The seat of an outdoor folding armchair is a row of cross bars between two side rails, and eight of the bars are alike: 16,000 a year. The rails are 38 mm round poles with their axes 424 mm apart. Each has a 24 mm round socket that ends at its axis, and a 4 mm cross pin passes through the joint 8 mm from the socket's floor. Bars sit at 42.5 mm pitch. A 110 kg sitter normally spreads over about five of them, but someone kneeling can put half the weight, 540 N, on the middle of one.

Kneeling sets the diameter. The free span between rail faces is 386 mm, so 540 N at the middle gives 52 Nm. A solid bamboo bar of 23.9 mm has a section modulus of 1,340 mm³ and sees 39 MPa. In normal sitting, a fifth of the weight spread along the bar gives about 8 MPa.

The bar is sawn to 424 mm, so that both ends reach the socket floors, and skimmed to size. The 0.1 mm left in the socket is room for glue. At 42.5 mm pitch the gaps are 18.6 mm.

The 4 mm holes, 8 mm from each end, are drilled through rail and bar together once the frame is glued, so they always line up. The pin then holds the bar even if the glue lets go. Bevelled ends of 1.5 mm help it into the socket. Two nodes are left standing 1.2 mm proud, well clear of the rails.

CAD program (FreeCAD, mm):

```python
"""Seat rung."""

import FreeCAD as App
import Part
from FreeCAD import Vector

SOCKET_D = 24
GLUE = 0.1
RUNG_D = SOCKET_D - GLUE
POLE_X = 212
EDGE = 1.5
NODE_WIDTH, NODE_RISE = 14, 1.2
SEAT_RUNG_NODES = (-135, 25)
PIN_D = 4
PIN_IN = 8
SIDES = (-1, 1)


def outline(d, ends, nodes):
    """Closed half section of a cane, with an arc over each node."""
    r, (low, high) = d / 2, ends
    start = Vector(r, 0, low + EDGE)
    edges = [
        Part.makeLine(Vector(0, 0, low), Vector(r - EDGE, 0, low)),
        Part.makeLine(Vector(r - EDGE, 0, low), start),
    ]
    for z in nodes:
        below = Vector(r, 0, z - NODE_WIDTH / 2)
        above = Vector(r, 0, z + NODE_WIDTH / 2)
        edges.append(Part.makeLine(start, below))
        edges.append(Part.Arc(below, Vector(r + NODE_RISE, 0, z), above).toShape())
        start = above
    corners = [
        start,
        Vector(r, 0, high - EDGE),
        Vector(r - EDGE, 0, high),
        Vector(0, 0, high),
        Vector(0, 0, low),
    ]
    edges += [Part.makeLine(a, b) for a, b in zip(corners, corners[1:])]
    return Part.Face(Part.Wire(edges))


def cane(d, ends, nodes):
    return outline(d, ends, nodes).revolve(Vector(0, 0, 0), Vector(0, 0, 1), 360)


def pin_holes(half):
    return [
        Part.makeCylinder(
            PIN_D / 2,
            2 * RUNG_D,
            Vector(0, -RUNG_D, way * (half - PIN_IN)),
            Vector(0, 1, 0),
        )
        for way in SIDES
    ]


rung = cane(RUNG_D, (-POLE_X, POLE_X), SEAT_RUNG_NODES).cut(pin_holes(POLE_X))

result = rung
Part.show(result)
```
